Three round lamps on each drone need a lens, which makes 15,000 a year. It spreads the light, closes the lamp and keeps the lamp's board in place when the drone hits something.

Count depths from the housing's outer face, along the lamp's axis. The seat is 8.4 mm across down to 1.2 mm. Below that the bore is 8.0 mm down to 3.9 mm, where a ledge carries the board. The board is 7.6 mm across and 0.8 thick, so its front lies at 3.1 mm, and its middle must stay free for the light source. The lens goes in from outside, after the board, and nothing else holds the board.

The lens has to be its own retainer. I mould it in polycarbonate, which passes light and stands hits, with two legs on its back, 1.9 mm long. Under the 1.2 mm flange they end at 3.1 mm, on the board's front, and press it against its ledge. They stand 4.8 mm apart and leave the middle free for the light.

The flange is 8.2 mm across, with 0.1 mm of room all round in its seat, where it is bonded. Its front is flat and flush with the housing. A dome 6 mm wide and 0.6 mm high would be a convex lens of about 13 mm focal length with the light source about 3 mm behind it, and would narrow the beam by about a fifth. That would take a usual LED's beam from 120° to 96°. The flat front leaves it at 120°, but clear polycarbonate would still show the LED as a point. I therefore choose a light-diffusing grade, which at 1.2 mm thick scatters a straight beam to at least 40° either side at half power. It spreads the light over the lens's face, at the cost of some brightness. The beam stays about 120° wide, and scattering in a flat lens can't make it wider: a lit face dims with the cosine of the angle, and cos 60° = 0.5.

Moulding leaves a gate mark on the rim, and 0.1 mm is too little room for it. A flat takes 0.5 mm off one side of the flange, and the gate goes there. The flat lies 3.6 mm from the axis and the bore's wall 4.0 mm, so the lens alone would leave a slit of 0.4 x 3.5 mm open. I therefore bond it with a gel adhesive, and a bead of this closes the lamp: it fills the gap along the flat, which is up to 0.6 mm wide.

The part in CadQuery (millimetres):

```python
"""Round lens of light-diffusing polycarbonate. Its front is level, since a dome would narrow the beam.
Its gate lies on a flat of the rim, clear of the seat; gel adhesive fills the gap there.
z = 0 is the flange's back, 1.2 mm below the housing's outer face, and +Z points out of the housing."""

import cadquery as cq

DRAFT = 1
SIDES = (1, -1)
LENS_D = 8.2
LENS_T = 1.2
LENS_LEG = 1.9
GATE_ROOM = 0.5


def lens_legs():
    """They hold the lamp board down on its ledge."""
    return (
        cq.Workplane("XY", origin=(0, 0, 0.1))
        .pushPoints([(side * (2.4 + 3.7) / 2, 0) for side in SIDES])
        .rect(3.7 - 2.4, 2.4)
        .extrude(-(LENS_LEG + 0.1), taper=DRAFT)
    )


lens = (
    cq.Workplane("XY")
    .circle(LENS_D / 2)
    .extrude(LENS_T)
    .cut(cq.Workplane("XY").center(0, -LENS_D / 2).rect(LENS_D, 2 * GATE_ROOM).extrude(LENS_T))
    .union(lens_legs())
)

result = lens
```
